Ten keys and four lamps of a mower's keypad need soft buttons, light guides and a barrier that keeps rain off the circuit board below. Datum: x from the mower's middle, y rearward from the rear axle, z above the lawn.

- Board: top face at z = 216. Screw bosses Ø6 at (±49.5, −62), (±49.5, −105), (±17, −52.3), (±17, −110.5).
- Switches at x = 0, ±17.5, ±35 and y = −64, −82; each needs a pusher that ends at z = 221.4.
- Lamps at x = ±9.5, ±28.5 and y = −101.
- Panel above: openings 13.3 × 11.3 and Ø3.6. Its ledge presses on the outer edge at z = 222.4, and two bars pass over at z = 223.15 along y = −73 and −91.
- Keys end 0.6 above a film 0.5 thick, which lies on a plane through (0, −81, 226.8) rising 3 degrees rearward.
- 30,000 a year.

Buttons, light guides and seal become one pressing in translucent silicone, which stays soft in frost and lets the lamps shine through.

The mat is a shallow tray turned upside down. Its rim, 1.5 thick and 7.2 high, stands on the board all round the switches. The panel's ledge squeezes it by 0.8, a ninth of its height, and so closes it against water. The outline runs between the screw bosses, 1.5 clear of them, and narrows beside the lamps.

A web 1.2 thick carries the keys and flexes when one is pressed. The panel's bars keep it down between the rows. Keys of 12.5 × 10.5 leave 0.4 in their openings; a Ø3.5 pusher under each reaches 0.6 below the web. The light guides are Ø3.0 at the top and widen downward for release.

All tops are cut along the film's slope, so each stands equally proud.

The squeezed rim takes the web down with it by about 0.7 (0.8 × 6.6 / 7.2). With a web level with the rim's top, the fitted keys would end 0.1 below the film's face instead of 0.6 above it, the pushers would end at z = 220.7 instead of 221.4 and could hold the switches down, and the bars would hang 0.7 clear of the web. So the web steps up by 0.7 just inside the rim, and pushers, keys and light guides are moulded 0.7 higher with it. The squeeze then brings everything to within 0.1 of its place. The step stands 1.0 clear of the panel's ledge, and is 0.7 thick at its thinnest.

The model, in build123d:

```python
"""Key mat."""

import math
from build123d import *

def oblong(x0, x1, y0, y1, r=0):
    return [(x0, y0, r), (x1, y0, r), (x1, y1, r), (x0, y1, r)]


def centred(width, length, r=0, x=0, y=0):
    return oblong(x - width / 2, x + width / 2, y - length / 2, y + length / 2, r)


DRAFT = 1
KEYPAD_Y = -81
KEYPAD_Z = 226.8
KEYPAD_TILT = 3
FILM_T = 0.5
KEY_W = 12.5
KEY_L = 10.5
KEY_PITCH = 17.5
LAMP_PITCH = 19
KEYS = [(k * KEY_PITCH, y) for y in (-64, -82) for k in range(-2, 3)]
LAMPS = [((k - 1.5) * LAMP_PITCH, -101) for k in range(4)]
KEY_BOARD_Z = 216
KEY_MAT_Z = 222
WEB_SINK = 0.7  # the squeezed rim takes the web down by this, so all that hangs on it is moulded higher
KEY_MAT = [(-34, -106, 3), (34, -106, 3), (34, -92, 2), (45, -92, 3), (45, -56.8, 3), (-45, -56.8, 3), (-45, -92, 3), (-34, -92, 2)]


def tan(degrees):
    return math.tan(math.radians(degrees))


def border(corners, grow=0.0):
    """Lines and arcs through corners (x, y, radius), anticlockwise, moved out all round by grow."""
    points, edges, ends = [Vector(c[0], c[1]) for c in corners], [], []
    for k, corner in enumerate(corners):
        a, b = (points[k] - points[k - 1]).normalized(), (points[(k + 1) % len(points)] - points[k]).normalized()
        turn = math.atan2(a.cross(b).Z, a.dot(b))
        at = points[k] + Vector(a.Y + b.Y, -a.X - b.X) * (grow / (1 + a.dot(b)))
        r = max(corner[2] + math.copysign(1, turn) * grow, 0.3) if len(corner) > 2 and corner[2] else 0
        back = r * math.tan(abs(turn) / 2)
        ends.append((at - a * back, at + b * back, a))
    for k, (start, end, way) in enumerate(ends):
        edges.append(Edge.make_line(ends[k - 1][1], start))
        if (end - start).length > 1e-6:
            edges.append(Edge.make_tangent_arc(start, way, end))
    return edges


def outline(corners, grow=0.0, plane=Plane.XY):
    return plane * Face(Wire(border(corners, grow)))


def block(corners, z0, z1, draft=DRAFT, grow=0.0):
    """The outline at z0, drawn to z1 and narrowing by the draft on the way."""
    face = outline(corners, grow)
    face = face if face.normal_at().Z > 0 else -face
    solid = Solid.extrude_taper(face, (0, 0, abs(z1 - z0)), draft) if draft else Solid.extrude(face, (0, 0, abs(z1 - z0)))
    return Pos(0, 0, z0) * (solid if z1 > z0 else solid.mirror(Plane.XY))


def peg(x, y, z0, z1, d, draft=0):
    """A round of diameter d at z0 that widens by the draft toward z1."""
    plane, height = Plane((x, y, z0), z_dir=(0, 0, z1 - z0)), abs(z1 - z0)
    return Solid.make_cone(d / 2, d / 2 + height * tan(draft), height, plane) if draft else Solid.make_cylinder(d / 2, height, plane)


def cut(*shapes):
    add(list(shapes), mode=Mode.SUBTRACT)


def keypad_plane():
    return Pos(0, KEYPAD_Y, KEYPAD_Z) * Rot(KEYPAD_TILT, 0, 0)


with BuildPart() as mat:
    add(block(KEY_MAT, KEY_BOARD_Z, KEY_MAT_Z + 1.2, 0))
    add(block(KEY_MAT, KEY_MAT_Z + 1, KEY_MAT_Z + 1.2 + WEB_SINK, 0, -2.5))  # the web steps up, clear of the panel's ledge
    cut(block(KEY_MAT, KEY_BOARD_Z, KEY_MAT_Z, 0, -1.5), block(KEY_MAT, KEY_MAT_Z - 1, KEY_MAT_Z + WEB_SINK, 0, -3))
    add([*[block(centred(KEY_W, KEY_L, 2, x, y), KEY_MAT_Z + 1, 232) for x, y in KEYS], *[peg(x, y, 232, KEY_MAT_Z + 1, 2.8, DRAFT) for x, y in LAMPS]])
    add([peg(x, y, KEY_BOARD_Z + 5.4 + WEB_SINK, KEY_MAT_Z + 1, 3.5) for x, y in KEYS])  # plungers over the switches
    cut(keypad_plane() * block(centred(150, 150), FILM_T + 0.6 + WEB_SINK, 15, 0))

result = mat.part
```
